- Carries a robot thumb's swing shaft and the worm drive that turns it; ten a year.
- Datum: the hand's frame, x to the thumb side, y to the fingers, z out of the palm.
- Palm floor at z 3. M2.5 screws come up through it at (22, 8), (22, 33), (7, 15.5) and (-8, 15.5).
- It slides in from +x through a gap from y -1 to 36.5. Up to y 6.5 the palm's wall stands at x 12.75. At x below 11 it goes under the palm's spine, where there is room only from y 12 on: 11.75 mm above the floor up to y 14.2, as far as x -12.25, and 15.7 mm beyond y 14.2, which the motor shares. Between x 3.25 and 11 the spine ends at y 15.9; from there the room is open above, up to a rib at y 32.45.
- Swing shaft: 5 mm, along y at x 20, z 25, in two 10 x 4 mm bearings. Between them sit a 16 mm lug 11 mm long, and an 18.4 mm worm wheel with its hub, 10 mm long together.
- Worm: along x at y 24.2, z 11.8, 24.5 mm long from x 6.5, with a 13 x 4 mm bearing at each end and 0.05 mm end play. Its M2.5 set screw, 6 mm from the motor's end, is turned from above. It must come out for service.
- Plate over the worm's +x end: two M2 screws 18.6 mm apart along y, centred on the worm.
- Motor at the worm's -x end, its face at x 3.5: 10 mm wide along y, 12 mm high, 4 mm boss, two M1.6 screws 9 mm apart, one above the other.
- Peak swing torque 0.66 N m.

Wheel and worm must keep their 13.2 mm centre distance, so one piece holds both shafts. It is printed in PA12, and the bearing seats are milled afterwards.

Both worm bearings sit in a single 13 mm bore, entered from the +x end, with a 4 mm bore in line for the motor's boss. The housing's 8 mm outer radius leaves 1.5 mm of wall; over the first 1 mm of the +x bearing the wheel's room thins it, to 0.1 mm at the edge. The end face is milled in the same set-up as the inner shoulder, because those two faces set the end play once a plate closes the bore. Two holes through the shoulder let a driver reach the motor screws. The wheel dips 2 mm into the bore, so the swing shaft and the wheel must come out before the worm.

Two pillars of 7 mm radius carry the swing bearings, pressed in from the outside, with 2 mm of nylon round each. A window between them admits the wheel.

A low tail, 11.5 mm high, reaches under the spine to x -12. It spreads the screws over 30 mm, so the peak torque puts about 660 / 30 = 22 N on them. The insert holes are blind.

The model, in CadQuery:

```python
"""Thumb bracket. The worm's housing and the thumb's two pillars. Its tail reaches under the palm's spine."""

import cadquery as cq

SWING_X = 20
SWING_Z = 25
PRESS = 0.02
LEAD_IN = 0.3
SKIM = 0.01  # holes and faces that fit are printed with 0.5 mm of stock and then machined; the model shows only this last cut
SMALL_INSERT_HOLE = (3, 4.5)
FRAME_INSERT_HOLE = (3.5, 4)
MOTOR_H = 10
BOSS_D = 4
MOTOR_SCREWS = 9
BEARINGS = {"683": (3, 7, 3, 4.3, 5.7), "MR63": (3, 6, 2, 3.9, 5.2), "MR85": (5, 8, 2.5, 6, 7), "MR105": (5, 10, 4, 6.4, 8.6), "695": (5, 13, 4, 7.6, 11)}
LUG_R = 8
MODULE = 0.8
WHEEL_TEETH = 20
WORM_PITCH_D = 10.4
CENTRES = (WORM_PITCH_D + MODULE * WHEEL_TEETH) / 2
WORM_Y, WORM_Z = 24.2, SWING_Z - CENTRES
WORM_X = 6.5
WORM_L = 24.5
WORM_SCREW = 6
SWING_MOTOR_X, SWING_MOTOR_WALL, HOUSING_R, END_PLAY = 3.5, 1.5, 8, 0.05
PLATE_SCREWS = 18.6
PLATE_EAR = 2.7
WHEEL_D = 18.4
WHEEL_W = 5
WHEEL_HUB_L = 5
PILLAR_R = 7
PILLAR_L = 4.8
PILLARS = (0.4, 27)
BRACKET_SCREWS, BRACKET_FOOT, TAIL_END, TAIL_TOP = ((22, 8), (22, 33), (7, 15.5), (-8, 15.5)), 6, -12, 14.5
FLOOR = 3
WHEEL_Y = WORM_Y - WHEEL_W / 2 - WHEEL_HUB_L
HOUSING_END, BRACKET_REAR, BRACKET_FRONT = WORM_X + WORM_L + END_PLAY, WORM_Y - PLATE_SCREWS / 2 - PLATE_EAR, WORM_Y + PLATE_SCREWS / 2 + PLATE_EAR
TO_RIGHT, TO_LEFT, TO_FRONT, TO_REAR, UP = (1, 0, 0), (-1, 0, 0), (0, 1, 0), (0, -1, 0), (0, 0, 1)


def block(x, y, z):
    """A box between three pairs of bounds."""
    return cq.Workplane(origin=(x[0], y[0], z[0])).box(x[1] - x[0], y[1] - y[0], z[1] - z[0], centered=False)


def bore(place, direction, d, depth, lead_in=0.0):
    """A hole from place along direction, with a chamfer at its mouth."""
    hole = cq.Workplane(cq.Plane(place, normal=direction)).circle(d / 2).extrude(depth)
    if lead_in:
        mouth = cq.Solid.makeCone(d / 2 + lead_in, d / 2, lead_in, cq.Vector(place), cq.Vector(direction))
        hole = hole.union(cq.Workplane(obj=mouth))
    return hole


(_, seat_d, seat_l, _, ring_d), (_, worm_seat_d, _, _, worm_ring_d) = BEARINGS["MR105"], BEARINGS["695"]
left, right, ears = SWING_X - PILLAR_R, SWING_X + PILLAR_R, HOUSING_END - SMALL_INSERT_HOLE[1] - 1
face = HOUSING_END + SKIM  # the plate's face is milled with the bearings' shoulder, in one set-up; the two set the worm's end play

housing = cq.Workplane("YZ", origin=(SWING_MOTOR_X, WORM_Y, WORM_Z)).circle(HOUSING_R).extrude(face - SWING_MOTOR_X)
bracket = (
    block((left, right), (PILLARS[0], BRACKET_FRONT), (FLOOR, FLOOR + BRACKET_FOOT))
    .union(block((TAIL_END, face), (BRACKET_REAR, WORM_Y - MOTOR_H / 2 - 0.4), (FLOOR, TAIL_TOP)))
    .union(housing)
    .union(block((SWING_MOTOR_X, face), (WORM_Y - HOUSING_R, WORM_Y + HOUSING_R), (FLOOR, WORM_Z)))
    .union(block((ears, face), (WORM_Y, BRACKET_FRONT), (FLOOR, TAIL_TOP)))
)
for y in PILLARS:
    pillar = (
        cq.Workplane("XZ", origin=(0, y, 0))
        .moveTo(left, FLOOR)
        .lineTo(right, FLOOR)
        .lineTo(right, SWING_Z)
        .threePointArc((SWING_X, SWING_Z + PILLAR_R), (left, SWING_Z))
        .close()
        .extrude(-PILLAR_L)
    )
    bracket = bracket.union(pillar)

# both bearings are located in one bore, and the motor's boss in a smaller one in line with it
bracket = (
    bracket.cut(bore((face, WORM_Y, WORM_Z), TO_LEFT, worm_seat_d - SKIM, face - WORM_X - SKIM, LEAD_IN))
    .cut(bore((WORM_X - 0.4, WORM_Y, WORM_Z), TO_RIGHT, worm_ring_d, 0.4 + SKIM))
    .cut(bore((SWING_MOTOR_X, WORM_Y, WORM_Z), TO_RIGHT, BOSS_D + 0.02 - SKIM, WORM_X - SWING_MOTOR_X, LEAD_IN))
)
for side in (-1, 1):
    screw_z = WORM_Z + side * MOTOR_SCREWS / 2
    bracket = (
        bracket.cut(bore((SWING_MOTOR_X, WORM_Y, screw_z), TO_RIGHT, 1.8, SWING_MOTOR_WALL))
        .cut(bore((SWING_MOTOR_X + SWING_MOTOR_WALL, WORM_Y, screw_z), TO_RIGHT, 3.5, WORM_X + SKIM - SWING_MOTOR_X - SWING_MOTOR_WALL))
        .cut(bore((face, WORM_Y + side * PLATE_SCREWS / 2, WORM_Z), TO_LEFT, SMALL_INSERT_HOLE[0], SMALL_INSERT_HOLE[1] + SKIM))
    )

bracket = (
    bracket.cut(bore((SWING_X, PILLARS[0] + PILLAR_L, SWING_Z), TO_FRONT, 2 * LUG_R + 0.8, WHEEL_Y + WHEEL_HUB_L - PILLARS[0] - PILLAR_L))
    # window for the wheel, and for the key of the worm's screw
    .cut(block((WORM_X + WORM_SCREW - 1.5, right - 0.2), (WHEEL_Y + WHEEL_HUB_L - 1, PILLARS[1]), (WORM_Z + 3, SWING_Z)))
    .cut(bore((SWING_X, WHEEL_Y + WHEEL_HUB_L - 1, SWING_Z), TO_FRONT, WHEEL_D + 0.8, PILLARS[1] - WHEEL_Y - WHEEL_HUB_L + 1))
)
for y, direction in ((PILLARS[0], TO_FRONT), (PILLARS[1] + PILLAR_L, TO_REAR)):
    place = (SWING_X, y, SWING_Z)
    bracket = bracket.cut(bore(place, direction, seat_d - PRESS - SKIM, seat_l, LEAD_IN)).cut(bore(place, direction, ring_d, PILLAR_L))
for at in BRACKET_SCREWS:
    bracket = bracket.cut(bore((*at, FLOOR), UP, *FRAME_INSERT_HOLE))

result = bracket
```
